The carriage is the moving block of a small air slide. Heights are from the ball line, widths from the centreplane, in mm.
- Rail: 20 wide, top at +3. Base shoulders at −5.
- 3 mm balls carry the block at ±10.25. End caps turn them back at ±15.75. Each cap has two M2 screws (±15, +4) and two 2 mm pegs, 1.5 long (±7.5, +8).
- Tooling face at +12: four M4 on 25 x 30, two 4 mm dowels 25 apart.
- A central 6 m6 x 24 pin, pressed in from below, brings 141 N at −7.
- Side faces at ±20. At +5, one takes a stop on two M4 screws 10 apart with a 3 mm dowel between; the other takes two M3 screws 10 apart.
- Moments: roll 7.5, pitch 4.3, yaw 3.8 N m. Stop blow: 1,160 N, 26.5 off centre.
- Length up to 38. Damp, dusty workshops.
- 2,000 a year.

The raceways decide the material. Roll puts 7.5 / 0.0205 = 366 N on each row of balls, so I need a hard steel that also stands damp: stainless 420, milled from bar, hardened to 55 HRC and then ground. The stop blow is harder on them than roll: 1,160 x 0.0265 = 30.7 N m of yaw, eight times the steady 3.8. It puts over 450 N on an outer ball, against 33 N in roll, and presses the raceway with some 3,400 MPa or more. Raceways of 58 HRC dent from about 4,200 MPa and softer ones sooner, so I haven't shown that 55 HRC is enough: a first slide must be run onto its stops at full speed and its raceways checked for dents.

A length of 34.6 mm gives eleven balls a row. The grooves are gothic arches of 1.6 mm radius, touching each ball at 45°, so one row carries load up, down and sideways. Over the last 2.5 mm they ease by 0.03 mm, and a ball takes up its load gradually. Return holes are 3.3 mm.

The channel clears the rail by 0.6 mm a side and 0.5 mm on top. The pin's seat is ground to 5.99 mm for a press fit. A cone, 7 mm at its mouth and 1.9 mm deep, leads the pin in and keeps the grip high in the 8 mm roof, where it spreads the raceways least. A recess 0.5 mm deep keeps the pin's end below the tooling.

The M4 holes have threads 4.5 mm deep and are drilled to 5.9 mm, which leaves 0.7 mm of steel between them and the M2 holes. With threads 6 mm deep, drilled to 8.5 mm, each M2 hole would run into the foot of an M4 hole 3.15 mm from the end face, where a small drill or tap can wander or snap. The tooling's screws may therefore go in no deeper than 4.5 mm, which is still more than their diameter.

CAD program (CadQuery, mm):

```python
"""Carriage."""

import math
import cadquery as cq

TABLE_H = 29
EDGE = 0.4  # chamfer on machined edges
PITCH = {2: 0.4, 2.5: 0.45, 3: 0.5, 4: 0.7, 5: 0.8, 6: 1.0, 8: 1.25}  # ISO 261 coarse threads
DRILL_POINT = 140
MOUTH = 0.2  # countersink at a hole's mouth, beyond its radius
LEAD_IN = 15
SIDE_TAP_DEPTH = 6.5  # every tapped hole in the side faces
GUIDE_Z = TABLE_H - 12
BALL_D, BALL_Y = 3, 10.25
ARCH_R, CONTACT = 1.6, 45  # gothic arch: flank radius and contact angle
LIP_SPAN, LIP_DEPTH = 4.1, 0.85  # chamfers on a raceway's lips: their span at the balls' centres, and how deep they reach
ROOT_W = 1.4
BLOCK_ROOT = 1.75
RUN_IN_L, RUN_IN = 2.5, 0.03  # the carriage's raceways are eased at both ends, so that a ball takes up its load gently
ENTRY_D = 3.7
ENTRY_ANGLE = 30
TURN_R, RETURN_D = 2.75, 3.3  # ball turns and return holes
RETURN_Y = BALL_Y + 2 * TURN_R
CARRIAGE_W = 40
BLOCK_L = 34.6
TABLE_Z, SKIRT_Z = TABLE_H - GUIDE_Z, -3.5
CHANNEL_W, ROOF_Z, CHANNEL_R = 21.2, 3.5, 0.5
RECESS_W, RECESS_DEPTH = 20, 0.5
TABLE_PITCH, TABLE_THREAD, TABLE_TAP_DEPTH, TABLE_DRILL_DEPTH = (25, 30), 4, 4.5, 5.9  # shallow, to end above the cap screws' holes
DOWEL_D, DOWEL_PITCH, DOWEL_DEPTH = 4, 25, 4.5  # for ISO 8734 dowels of 4
MARK_R, MARK_DEPTH, MARK_Z = 0.75, 0.4, 1.5  # groove that marks the datum side
SIDE_PITCH, SIDE_Z = 10, 5  # the stop's M4 screws and the other side's M3; the stop's dowel lies between its screws
CAP_SCREW_Y, CAP_SCREW_Z, CAP_THREAD, CAP_TAP_DEPTH = 15, 4, 2, 4
PEG_Y = 7.5
PEG_Z = 8
PEG_HOLE_D, PEG_HOLE_DEPTH = 2.1, 2
PIN_SEAT_D = 5.99
PIN_MOUTH_D = 7  # a long cone leads the pin in, and keeps its grip high in the roof, where it doesn't spread the raceways
FOOT_THREAD = 4
SLIP_D, SLIP_DEPTH = 3.02, 4.5  # hole for the stop's 3 mm dowel
HOLDER_THREAD = 3
SIDES = (1, -1)


def tan(degrees):
    return math.tan(math.radians(degrees))


def polar(radius, degrees):
    return radius * math.cos(math.radians(degrees)), radius * math.sin(math.radians(degrees))


def facing(point, way):
    """A place whose z axis points along way: out of a face, or up a screw toward its head."""
    return cq.Location(cq.Plane(origin=point, xDir=(0, 1, 0) if way[0] else (1, 0, 0), normal=way))


def core_d(thread):
    return round(thread - PITCH[thread], 1)


def drill_depth(thread, tap_depth):
    return tap_depth + 2 * PITCH[thread]


def drilled(d, depth, point=DRILL_POINT):
    """A drilled hole below z = 0, with its countersink and the drill's point."""
    profile = [(0, 0), (d / 2 + MOUTH, 0), (d / 2, -MOUTH), (d / 2, -depth)]
    profile.append((0, -depth - d / 2 * tan(90 - point / 2)))
    return cq.Workplane("XZ").polyline(profile).close().revolve(360, (0, 0, 0), (0, 1, 0))


def tapped(thread, depth, drilled_to=None):
    """A blind tapped hole below z = 0."""
    core = drilled(core_d(thread), drilled_to or drill_depth(thread, depth))
    return drilled(thread, depth, 180).union(core)


def section():
    """A workplane across the rail, at the block's end."""
    return cq.Workplane("YZ", origin=(-BLOCK_L / 2, 0, 0))


def arch_centres(y, z, way):
    """Centres of the two flanks of a raceway round the ball at (y, z); the metal lies toward way in y."""
    back, up = polar(ARCH_R - BALL_D / 2, CONTACT)
    return [(y - way * back, z - flank * up) for flank in SIDES]


def raceway(y, z, way, root):
    """Round the ball at (y, z), cut toward way in y: gothic arch, chamfered lips and the slot in its root."""
    lower, upper = [section().moveTo(*centre).circle(ARCH_R).extrude(BLOCK_L) for centre in arch_centres(y, z, way)]
    wide = LIP_SPAN / 2
    narrow = wide - LIP_DEPTH / tan(CONTACT)
    lip_y = y + way * LIP_DEPTH
    lips = (
        section()
        .polyline([(y, z - wide), (lip_y, z - narrow), (lip_y, z + narrow), (y, z + wide)])
        .close()
        .extrude(BLOCK_L)
    )
    slot = section().moveTo(y + way * root / 2, z).rect(root, ROOT_W).extrude(BLOCK_L)
    return lower.intersect(upper).union(lips).union(slot)


def cone_length(wide, narrow, angle):
    return (wide - narrow) / 2 / tan(angle)


def run_in_profile():
    """(x, radius) about the ball line, from the block's end inward: funnel, then the eased length."""
    end, eased = BLOCK_L / 2, BALL_D + 2 * RUN_IN
    return [(end, ENTRY_D / 2), (end - cone_length(ENTRY_D, eased, ENTRY_ANGLE), eased / 2), (end - RUN_IN_L, BALL_D / 2)]


def turned(profile):
    """The solid inside an (x, radius) profile."""
    return (
        cq.Workplane("XY")
        .polyline([(profile[0][0], 0), *profile, (profile[-1][0], 0)])
        .close()
        .revolve(360, (0, 0, 0), (1, 0, 0))
    )


def saddle(width, top, radius, bottom=SKIRT_Z):
    """A bar along the rail from bottom to top, its upper corners rounded."""
    return (
        cq.Workplane("XY", origin=(0, 0, bottom))
        .box(BLOCK_L, width, top - bottom, centered=(True, True, False))
        .edges("|X and >Z")
        .fillet(radius)
    )


def cut_at(body, tool, places):
    """Cut the tool from the body at each place."""
    for place in places:
        body = body.cut(cq.Workplane(obj=tool.val().moved(place)))
    return body


end, side, floor = BLOCK_L / 2, CARRIAGE_W / 2, TABLE_Z - RECESS_DEPTH

block = (
    cq.Workplane("XY", origin=(0, 0, SKIRT_Z))
    .box(BLOCK_L, CARRIAGE_W, TABLE_Z - SKIRT_Z, centered=(True, True, False))
    .edges("|X")
    .chamfer(EDGE)
)
recess = (
    section()
    .polyline([
        (-RECESS_W / 2 - RECESS_DEPTH, TABLE_Z),
        (-RECESS_W / 2, floor),
        (RECESS_W / 2, floor),
        (RECESS_W / 2 + RECESS_DEPTH, TABLE_Z),
    ])
    .close()
    .extrude(BLOCK_L)
)
block = block.cut(recess).cut(saddle(CHANNEL_W, ROOF_Z, CHANNEL_R))
for way in SIDES:
    block = block.cut(raceway(way * BALL_Y, 0, way, BLOCK_ROOT))
block = block.cut(section().moveTo(side + MARK_R - MARK_DEPTH, MARK_Z).circle(MARK_R).extrude(BLOCK_L))
for way in SIDES:
    block = block.cut(section().moveTo(way * RETURN_Y, 0).circle(RETURN_D / 2).extrude(BLOCK_L))

block = cut_at(
    block,
    tapped(TABLE_THREAD, TABLE_TAP_DEPTH, TABLE_DRILL_DEPTH),
    [cq.Location((x * TABLE_PITCH[0] / 2, y * TABLE_PITCH[1] / 2, TABLE_Z)) for x in SIDES for y in SIDES],
)
block = block.cut(drilled(PIN_SEAT_D, floor - ROOF_Z, 180).translate((0, 0, floor)))
block = cut_at(block, drilled(DOWEL_D, DOWEL_DEPTH), [cq.Location((x * DOWEL_PITCH / 2, 0, floor)) for x in SIDES])
pin_mouth = cq.Solid.makeCone(
    PIN_MOUTH_D / 2, PIN_SEAT_D / 2, cone_length(PIN_MOUTH_D, PIN_SEAT_D, LEAD_IN), pnt=cq.Vector(0, 0, ROOF_Z)
)
block = block.cut(cq.Workplane(obj=pin_mouth))

for way, thread in ((1, FOOT_THREAD), (-1, HOLDER_THREAD)):
    block = cut_at(
        block,
        tapped(thread, SIDE_TAP_DEPTH),
        [facing((x * SIDE_PITCH / 2, way * side, SIDE_Z), (0, way, 0)) for x in SIDES],
    )
block = cut_at(block, drilled(SLIP_D, SLIP_DEPTH), [facing((0, side, SIDE_Z), (0, 1, 0))])

run_in = turned(run_in_profile())
return_mouth = cq.Workplane(
    obj=cq.Solid.makeCone(ENTRY_D / 2, 0, ENTRY_D / 2, pnt=cq.Vector(0, 0, 0), dir=cq.Vector(0, 0, -1))
)
for way in SIDES:
    block = cut_at(block, run_in, [cq.Location((0, y * BALL_Y, 0), (0, 0, 1), 90 - 90 * way) for y in SIDES])
    for tool, tool_y, tool_z in (
        (return_mouth, RETURN_Y, 0),
        (tapped(CAP_THREAD, CAP_TAP_DEPTH), CAP_SCREW_Y, CAP_SCREW_Z),
        (drilled(PEG_HOLE_D, PEG_HOLE_DEPTH), PEG_Y, PEG_Z),
    ):
        block = cut_at(block, tool, [facing((way * end, y * tool_y, tool_z), (way, 0, 0)) for y in SIDES])

result = block
```
